- Lower half of a camera-based touch-sensing fingertip, and the finger's joint to its linkage.
- Datum: inner hinge line along Y; X away from the gripping face, Z to the tip.
- Two hinge leaves at Y = ±14, leaning 4°, come from below. Shoulders at 3 mm; tabs 4 mm wide, neck 1.6 mm, bead 2.6 mm at 6 mm.
- Upper shell: 33 mm wide, meets this part on a plane from X = −4.5, Z = 19.5, rising 26° toward +X, to X = 20.5. Its two lugs, 5.6 mm wide at Y = ±10, dip to Z = 14.7 behind the face.
- Four 1.6 × 6 mm screws hold the shell: two from the tip's side, through a step in its back, at X = 18, Y = ±12, heads seated at Z = 33.3; two from below at X = 10.5, Y = ±11.3, heads seated at Z = 24.3.
- Camera: 8.5 mm square, 9 mm long with lens; lens front at (6, 0, 23.5), tilted 32° toward +X.
- A 9 mm flat cable, whose stiffened end is 16 mm wide, and six 1 mm wires leave downward.
- A 2.5 mm plate on each side carries the outer hinge, at X = 23.25. Its 1.6 × 6 mm screws lie along Y, at X = 6, Z = 16.3 and X = 17.2, Z = 21.7.
- Load: 9.3 N on the face and 10 N along Y, at Z = 49.
- 20 a year.

The camera's angle and the hinge must agree, so one piece holds both. It is printed in PA12: tilted pocket, slanted joint and undercut leaf sockets then cost no extra set-ups.

The camera drops into an 8.8 mm square pocket along its own 32° axis. A slot of 2 × 16.6 mm passes the flat cable's wide end. Two ways of 4.4 × 3.5 mm at Y = ±7 take the wires, so they stay apart from the cable.

The grip's moment, 9.3 × 49 = 456 N mm, leaves through the inner leaves and the side plates. The plates therefore lie in seats 2.5 mm deep, each with two screws. Those screws form their own threads in 1.3 mm pilots. The leaf sockets have barbed mouths, so leaves snap in and can be changed.

Behind the slanted joint the body is only 14 mm deep, but 18 mm at the heel that holds the leaf sockets. Two notches clear the shell's lugs.

The part in build123d (millimetres):

```python
"""Camera housing."""

from math import cos, radians, tan
from build123d import *

LEAN = 4  # inward, closed on a 5 mm cable
BAR = 5
BAR_Y = 14
BAR_TIP = 3.8
LEAF_T, LEAF_WEB, LEAF_R, LEAF_SEATS = 1.3, 4.4, 0.8, 6  # pieces of their own, since a sintered web of 0.8 would crack at 70 degrees
NECK_T, BEAD_D, BEAD_AT, TAB_W = 1.6, 2.6, 6, 4  # a leaf's keyed tabs
TAB_GRIP, BARB, LIP_T = 0.1, 0.3, 0.8  # their sockets are tight, blind outboard and barbed at the mouth
PLAY = 0.3  # between printed faces
LEAD_IN = 0.4
INSERTS = {2: 4, 3: 5, 4: 6}  # thread: length
CLEAR = {1.6: 1.8, 2: 2.2, 2.5: 2.9, 3: 3.4, 4: 4.5, 6: 6.6, 8: 8.5}
TIP_W = 2 * BAR_Y + BAR
FACE_X = -4.5
BACK_X = 20.5
SEAM_Z, SEAM_ANGLE = 19.5, 26  # between shell and camera housing
STEP_Z = 33.3
HOUSING_DEEP, HOUSING_HEEL = 14, 2.8
CHEEK_T, CHEEK_SETBACK, EAR_X, EAR_Z = 2.5, 4, 27.5, 9.5
CHEEK_SCREWS = [(8, -7.5), (20.5, -7.5)]  # along and behind the seam
STEP_SCREW, REAR_SCREW = (18, 12, STEP_Z), (10.5, 11.3, 24.3)
TIP_PILOT, TIP_SINK_D, TIP_SINK, TIP_SCREW_L = 1.3, 3.3, 1.2, 6
WINDOW_T = 3
WINDOW_SCREW_Y, WINDOW_SCREW_Z, WINDOW_EAR = 10, 17.5, 5.6
CAMERA_W = 8.5
CAMERA_H = 6
LENS_H = 3
LENS_AT, CAMERA_TILT = (6, 0, 23.5), 32  # it looks away from the pad, into the mirror
RIBBON_AT = 5.5
WIRE_WAY_AT, WIRE_WAY_Y, WIRE_WAY_T, WIRE_WAY_W = 12, 7, 4.4, 3.5  # one on each side of the camera; hot glue in them spares the solder joints
TAIL_W = 16
RIBBON_WAY = 2
LOW = (Align.CENTER, Align.CENTER, Align.MIN)
HIGH = (Align.CENTER, Align.CENTER, Align.MAX)
LEAF_L = 2 * BEAD_AT + BEAD_D
SEAT_Z = LEAF_SEATS / 2 - 0.2  # faces in which the leaves' leaning seats are sunk
SEAM = Pos(FACE_X, 0, SEAM_Z) * Rot(0, -SEAM_ANGLE, 0)
LEANING = Rot(0, -LEAN, 0)
OUTBOARD = [Rot(0, 0, 180), Rot(0, 0, 0)]
WINDOW_X = FACE_X + WINDOW_T
WINDOW_BACK = Plane((WINDOW_X, 0, 0), x_dir=(0, -1, 0), z_dir=(-1, 0, 0))
WINDOW_SCREWS = [Location(WINDOW_BACK) * Pos(x, WINDOW_SCREW_Z) for x in (-WINDOW_SCREW_Y, WINDOW_SCREW_Y)]


def seam_z(x, behind=0):
    """Height of the fingertip's slanted seam, or of a plane behind it."""
    return SEAM_Z + (x - FACE_X) * tan(radians(SEAM_ANGLE)) - behind / cos(radians(SEAM_ANGLE))


def cheek_screws(side, sunk=0):
    return [SEAM * Pos(a, side * (TIP_W / 2 - sunk), n) * Rot(-90 * side, 0, 0) for a, n in CHEEK_SCREWS]


def shell_screws():
    """Two from the front through the step, and two from behind."""
    return [Pos(x, side * y, z) * Rot(turn, 0, 0) for (x, y, z), turn in ((STEP_SCREW, 0), (REAR_SCREW, 180)) for side in (-1, 1)]


def leaf_outline(neck=NECK_T, bead=BEAD_D):
    """A web between two shoulders, with a beaded tab at each end."""
    with BuildSketch() as outline:
        Rectangle(neck, 2 * BEAD_AT)
        Rectangle(BAR_TIP, LEAF_SEATS)
        with GridLocations(0, 2 * BEAD_AT, 1, 2):
            Circle(bead / 2)
        with GridLocations(LEAF_T + BAR_TIP, 0, 2, 1):
            Rectangle(BAR_TIP, LEAF_WEB, mode=Mode.SUBTRACT)
        fillet([v for v in outline.vertices() if abs(v.X) < neck / 2 + 0.01], LEAF_R)
    return outline.sketch


def leaf_socket():
    """Room for one leaf on both sides of its hinge; the leaf is pushed in toward +Y."""
    inboard, throat = Plane.XZ.offset(BAR / 2), BEAD_D - 2 * BARB
    tabs, barbs = [inboard * leaf_outline(NECK_T - TAB_GRIP, bead) for bead in (BEAD_D - TAB_GRIP, throat)]
    with BuildPart() as socket:
        extrude(tabs, amount=TAB_W, dir=(0, 1, 0))
        extrude(barbs, amount=LIP_T, dir=(0, -1, 0))
        Box(BAR_TIP + PLAY, BAR + 2 * LIP_T, LEAF_SEATS)
        with Locations(inboard.offset(LIP_T)):
            Box(BAR_TIP + PLAY, LEAF_SEATS, BAR + PLAY, align=LOW)
            Box(BEAD_D + 2 * PLAY, LEAF_L + 2 * PLAY, BAR + PLAY, align=LOW)
            with GridLocations(0, 2 * BEAD_AT, 1, 2):
                Cone(throat / 2, throat / 2 + LEAD_IN, LEAD_IN, align=HIGH)
    return socket.part


def leaf_places(*hinges):
    """Both leaves of each hinge."""
    return [hinge * turn * Pos(0, BAR_Y, 0) for hinge in hinges for turn in OUTBOARD]


CAMERA = Pos(LENS_AT) * Rot(0, CAMERA_TILT, 0) * Pos(0, 0, -CAMERA_H - LENS_H)

low, socket = SEAT_Z, leaf_socket()
with BuildPart() as housing:
    with BuildSketch(Plane.XZ):
        Polygon((FACE_X + 1.5, low), (HOUSING_HEEL, low), *[(x, seam_z(x, HOUSING_DEEP)) for x in (HOUSING_HEEL, BACK_X)],
                (BACK_X, seam_z(BACK_X)), (FACE_X, SEAM_Z), (FACE_X, EAR_Z), align=None)
    extrude(amount=TIP_W / 2, both=True)
    with BuildSketch(Plane.XZ.offset(-TIP_W / 2), Plane.XZ.offset(TIP_W / 2)):  # seats of the cheeks
        Polygon((HOUSING_HEEL, 0), (EAR_X, 0), *[(x, seam_z(x, CHEEK_SETBACK)) for x in (EAR_X, HOUSING_HEEL)], align=None)
    extrude(amount=CHEEK_T, both=True, mode=Mode.SUBTRACT)
    with Locations(*leaf_places(LEANING)):
        add(socket, mode=Mode.SUBTRACT)
    with Locations(CAMERA):
        Box(CAMERA_W + PLAY, CAMERA_W + PLAY, 2 * HOUSING_DEEP, align=LOW, mode=Mode.SUBTRACT)
    with BuildSketch(Plane(SEAM)):  # ways of the ribbon and, outside it, of the lamp wires
        with Locations((RIBBON_AT, 0)):
            Rectangle(RIBBON_WAY, TAIL_W + 2 * PLAY)
        with Locations((WIRE_WAY_AT, -WIRE_WAY_Y), (WIRE_WAY_AT, WIRE_WAY_Y)):
            Rectangle(WIRE_WAY_T, WIRE_WAY_W)
    extrude(amount=-HOUSING_DEEP - 1, mode=Mode.SUBTRACT)
    with Locations(*[at * Pos(0, -WINDOW_EAR / 2 - PLAY) for at in WINDOW_SCREWS]):  # notches for the shell's lugs
        Box(WINDOW_EAR + 2 * PLAY, HOUSING_DEEP, 2 * (INSERTS[2] + PLAY), align=(Align.CENTER, Align.MIN, Align.CENTER), mode=Mode.SUBTRACT)
    with Locations(*cheek_screws(-1, TIP_SINK), *cheek_screws(1, TIP_SINK), *shell_screws()[:2]):
        Cylinder(TIP_PILOT / 2, TIP_SCREW_L + 0.6, align=HIGH, mode=Mode.SUBTRACT)
    with Locations(*shell_screws()[2:]):
        Cylinder(CLEAR[1.6] / 2, TIP_SCREW_L, align=HIGH, mode=Mode.SUBTRACT)
        Cylinder(TIP_SINK_D / 2, 2 * HOUSING_DEEP, align=LOW, mode=Mode.SUBTRACT)

result = housing.part
```
